Small gear for a joint's angle sensor. It turns with the motor's rotor, drives a second sensor wheel, and holds the rotor's magnet. Heights count from the magnet's lower face.
- Rotor tail: 4 mm diameter, ending at 1.5.
- Magnet: 4 mm diameter, from 0 to 1.5, magnetised across. A sensor reads it from below, so its field must not be disturbed.
- Wheel: module 0.4, 40 teeth, from 1.5 to 3.0, on an axis 12.2 mm away. The ratio must be exact, and play small.
- Rotor bearing above: its face is at 9.2, its inner ring 6 to 8.2 mm in diameter. The gear may touch that ring only.
- The hole round it is 11.5 mm wide above height 4.2.
- Up to 1,440 rpm with hardly any load.
- 1,400 a year.

The centre distance settles the teeth: 2 x 12.2 / 0.4 - 40 = 21. They run from 0 to 3.3, so they cover the whole width of the wheel with 0.3 mm over. Each tooth is thinned by 0.04 mm for running play.

Brass is chosen because it is not magnetic; a steel sleeve round the magnet would draw its field away from the sensor. C360 also turns and hobs cleanly, which matters at 1,400 pieces.

One 4.02 mm bore goes right through and takes both rotor tail and magnet, so the magnet is centred on the rotor by the same surface. Both are bonded, as the torque is tiny. Above the teeth a 7 mm hub rises to the bearing and sets the gear's height. It is smaller than the inner ring's 8.2 mm, so it cannot rub on the seal. Bore and blank are turned and reamed in one chucking, so that the teeth run true.

The part in CadQuery (millimetres):

```python
"""Encoder pinion. The magnet's lower face, the brief's height 0, lies at z = 7.3; the rotor bearing is toward +z."""

from math import acos, cos, pi, radians, sin, tan
import cadquery as cq

SLIP = 0.02  # play of the bonded bore round the rotor's tail and the magnet
ROTOR_SEAT_Z = 16.5
ENCODER_M = 0.4
ENCODER_TEETH = 21
ENCODER_BACKLASH = 0.04
ENCODER_HUB = 7
WHEEL_W = 1.5
MAGNET_D, MAGNET_T, MAGNET_Z = 4, 1.5, 7.3
WHEEL_Z = MAGNET_Z + MAGNET_T


def spur(module, teeth, backlash, z):
    """A gear's outline at height z, with involute teeth of 20 degrees."""
    pitch = module * teeth / 2
    base, root, tip = pitch * cos(radians(20)), pitch - 1.25 * module, pitch + module
    middle = pitch + 0.2 * module
    step = 2 * pi / teeth

    def polar(r, angle):
        return r * cos(angle), r * sin(angle)

    def flank(r, side, turn):
        # radial below the base circle
        roll = acos(base / max(r, base))
        angle = (pi * module / 2 - backlash) / (2 * pitch) + tan(radians(20)) - radians(20) - tan(roll) + roll
        return polar(r, turn + side * angle)

    gear = cq.Workplane("XY", origin=(0, 0, z)).moveTo(*flank(root, -1, 0))
    for i in range(teeth):
        turn = i * step
        gear = (
            gear.lineTo(*flank(base, -1, turn))
            .threePointArc(flank(middle, -1, turn), flank(tip, -1, turn))
            .threePointArc(polar(tip, turn), flank(tip, 1, turn))
            .threePointArc(flank(middle, 1, turn), flank(base, 1, turn))
            .lineTo(*flank(root, 1, turn))
            .threePointArc(polar(root, turn + step / 2), flank(root, -1, turn + step))
        )
    return gear.close()


top = WHEEL_Z + WHEEL_W + 0.3

# Its hub bears on the lower rotor bearing's inner ring.
result = (
    spur(ENCODER_M, ENCODER_TEETH, ENCODER_BACKLASH, MAGNET_Z)
    .extrude(top - MAGNET_Z)
    .faces(">Z")
    .workplane()
    .circle(ENCODER_HUB / 2)
    .extrude(ROTOR_SEAT_Z - top)
    .faces(">Z")
    .workplane()
    .hole(MAGNET_D + SLIP)
)
```
